Background: a robot hand's electronics and finger mounts sit on the back of its frame, and need a removable cover. Yearly need: 2,000. Heights are from the frame's back face, x from the centreline, z from the wrist's arm-side face. The wrist's collar reaches up to z 19.8, and the cover must stay above it.
- The frame's half width is 26.5 mm at z 20 and 42.5 mm from z 52 up. It ends at z 105 to 112.
- The board covers x ±36, z 62 to 92, with its top 2.7 mm high. Leave 6 mm above it for plugs and leads.
- The finger mounts' screw heads stand 8.3 mm high. The mounts are 11.8 mm wide and flank the two upper cover screws: their sides come to 3.68 mm from the screw axis at x 19.2, and to 3.73 mm from that at x -19.2.
- Knuckle axes, from index to little finger, are at x -30.6, -10.2, 10.2 and 30.6 and at z 134.5, 138, 134.5 and 124.5, and must stay free.
- Three M2 × 16 screws with 4 mm heads pass through the frame at (±19.2, 101) and (-11.2, 35.5) into the opposite cover. They must reach 14.4 mm below this frame face.
- Locating holes of 2.2 mm are at (±38, 92).
- A technician opens it with a screwdriver.

I start from the tallest contents. Screw heads 8.3 mm high, and plugs reaching 8.7 mm, set a cover 13.5 mm deep over most of its length, with a 1.6 mm wall. Its nearly square section keeps that room out to the board's corners.

It is injection moulded in PC-ABS with a straight pull away from the frame, so its flanks have 2° of draft. Each screw sits in a 6.6 mm boss with a well for the driver. The well's floor is 1.6 mm thick, so a 16 mm screw reaches 14.4 mm past the frame's back face. All three screws go in from outside, and the cover lifts straight off.

The finger mounts limit the bosses' thickness. With its draft, a boss of 7 mm at x 19.2 would have a radius of 3.63 mm at the top of the ring finger's mount, whose side is 3.68 mm from the screw's axis. That would leave 0.06 mm, but the pegs have 0.11 mm of play to each side, so the boss could bind on the mount. At 6.6 mm the gap is 0.26 mm, of which 0.15 mm is left when the cover sits hard to one side. The wall round the well is 1.1 mm thick. The lower boss has room to spare, and is the same size for simplicity.

The upper rim follows the knuckles and stays about 4 to 7 mm below their axes. Above the frame's end there is nothing for the sides to close on, so their edges sweep back. Two 1.94 mm pegs locate the cover in the frame.

The part in CadQuery (millimetres):

```python
"""Back shell.

x and z are the brief's. y counts from the frame's mid-plane: the frame's back face is at y = 5.5, and the cover rises from it toward +y.
The palm shell is the opposite cover. Its sizes, and those of the fingers, rods and crank, don't shape this part.
"""

import math
import cadquery as cq

FRAME_HALF, WALL, RIM_ROUND = 5.5, 1.6, 0.7
OUTLINE = [(20, 26.5), (28, 33.8), (35, 38.5), (44, 41.7), (52, 42.5), (136, 42.5)]
BACK_ROWS = [(20, 8.5, 0, 4, 4), (24, 11.5, 0, 4, 4), (32, 13, 0, 4.5, 4.5), (50, 13.5, 0, 5, 5), (100, 13.5, 0, 5, 5),
             (136, 11.5, 0, 5, 5)]  # z, depth, skew, fullness left and right
BACK_RIM = [(-45, 124), (-30, 128.5), (-10, 131.5), (10, 128.5), (30, 121), (45, 117)]
BACK_SCOOP = [(5, 110), (7, 114.5), (11, 118), (14, 126), (15, 138)]  # y, z of the back shell's side edges
SHELL_SCREWS = [(-19.2, 101), (19.2, 101), (-11.2, 35.5)]
SHELL_PEGS, PEG_D = [(-38, 92), (38, 92)], 2


def smooth(rows, z):
    """The rows' sizes at z, on curves that never overshoot them."""
    z = min(max(z, rows[0][0]), rows[-1][0])
    k = max(i for i in range(len(rows) - 1) if rows[i][0] <= z)
    step = rows[k + 1][0] - rows[k][0]
    t, sizes = (z - rows[k][0]) / step, []
    for c in range(1, len(rows[0])):
        rates = [(b[c] - a[c]) / (b[0] - a[0]) for a, b in zip(rows, rows[1:])]
        slopes = [rates[0], *(2 * p * q / (p + q) if p * q > 0 else 0 for p, q in zip(rates, rates[1:])), rates[-1]]
        sizes.append((1 - t) ** 2 * ((1 + 2 * t) * rows[k][c] + t * step * slopes[k])
                     + t * t * ((3 - 2 * t) * rows[k + 1][c] + (t - 1) * step * slopes[k + 1]))
    return sizes


def squircle(c, s, fullness):
    """A point of a circle, pushed out toward the square round it."""
    reach = (abs(c) ** fullness + abs(s) ** fullness) ** (1 / fullness)
    return c / reach, s / reach


def arch(z, y, half, depth, skew, left, right, tilt):
    """A section that rises from the line at y by depth, with two degrees of draft on its flanks."""
    points = []
    for k in range(21):
        c, s = math.cos(k * math.pi / 20), abs(math.sin(k * math.pi / 20))
        u, v = squircle(c, s, right if c > 0 else left)
        rise = depth * v * (1 - skew * u)
        points.append(cq.Vector(u * (half - 0.035 * rise), y + rise, z + tilt * rise))
    return cq.Wire.assembleEdges([
        cq.Edge.makeSpline(points, parameters=list(range(21))),
        cq.Edge.makeLine(points[-1], points[0]),
    ])


def shell_body(wall=0):
    """The outer body of the back shell; with a wall, the room inside it."""
    low, high, past = BACK_ROWS[0][0] + wall, BACK_ROWS[-1][0] - wall / 2, wall / 4

    def inside(table, z):
        return min(smooth(table, z + wall * math.sin(a / 8))[0] - wall * math.cos(a / 8) for a in range(-10, 11))

    sections = []
    for k in range(33):
        z = low + (high - low) * (0.35 * k / 32 + 0.65 * (k / 32) ** 2)
        sections.append(arch(z, FRAME_HALF - past, inside(OUTLINE, z), inside(BACK_ROWS, z) + past,
                             *smooth(BACK_ROWS, z)[1:], tilt=0.03 * (1 - k / 16)))
    return cq.Solid.makeLoft(sections)


def over_rim():
    """All that lies above the shell's rim, which falls outward for draft."""
    sky = (
        cq.Workplane("XZ", origin=(0, -1, 0.3))
        .spline(BACK_RIM)
        .lineTo(BACK_RIM[-1][0], 145)
        .lineTo(BACK_RIM[0][0], 145)
        .close()
    )
    return cq.Solid.extrudeLinear(sky.val(), [], cq.Vector(0, 35, -2))


def cone(x, z, y0, radius0, y1, radius1):
    return cq.Solid.makeCone(radius0, radius1, y1 - y0, cq.Vector(x, y0, z), cq.Vector(0, 1, 0))


def shell_y(x, z):
    """Where the shell's outer face lies over x, z."""
    depth, skew, left, right = smooth(BACK_ROWS, z)
    n, rise = right if x > 0 else left, 0
    for _ in range(4):
        u = x / (smooth(OUTLINE, z)[0] - 0.035 * rise)
        rise = depth * (1 - skew * u) * (1 - abs(u) ** n) ** (1 / n)
    return FRAME_HALF + rise


# the outer body, trimmed to its rim and rounded there
shell = (
    cq.Workplane(obj=shell_body())
    .cut(over_rim())
    .edges(cq.selectors.NearestToPointSelector((0, 19, 131)))
    .fillet(RIM_ROUND)
)

scoop = (
    cq.Workplane("YZ", origin=(-50, 0, 0))
    .spline(BACK_SCOOP)
    .lineTo(0, BACK_SCOOP[-1][1])
    .lineTo(0, BACK_SCOOP[0][1])
    .close()
    .extrude(100)
)
shell = shell.cut(shell_body(WALL)).cut(scoop)

for at in SHELL_PEGS:
    root = shell_y(*at) - WALL * 0.6
    shell = shell.union(cone(*at, FRAME_HALF - 2, PEG_D / 2 - 0.03, root, PEG_D / 2 + 0.1))

for at in SHELL_SCREWS:  # the upper two pass between the finger mounts
    root = shell_y(*at) - WALL * 0.6
    shell = (
        shell.union(cone(*at, FRAME_HALF, 3.3, root, 3.55))
        .cut(cone(*at, FRAME_HALF + WALL, 2.2, 21, 2.45))
        .cut(cone(*at, FRAME_HALF, 1.15, 8, 1.2))
    )

result = shell
```
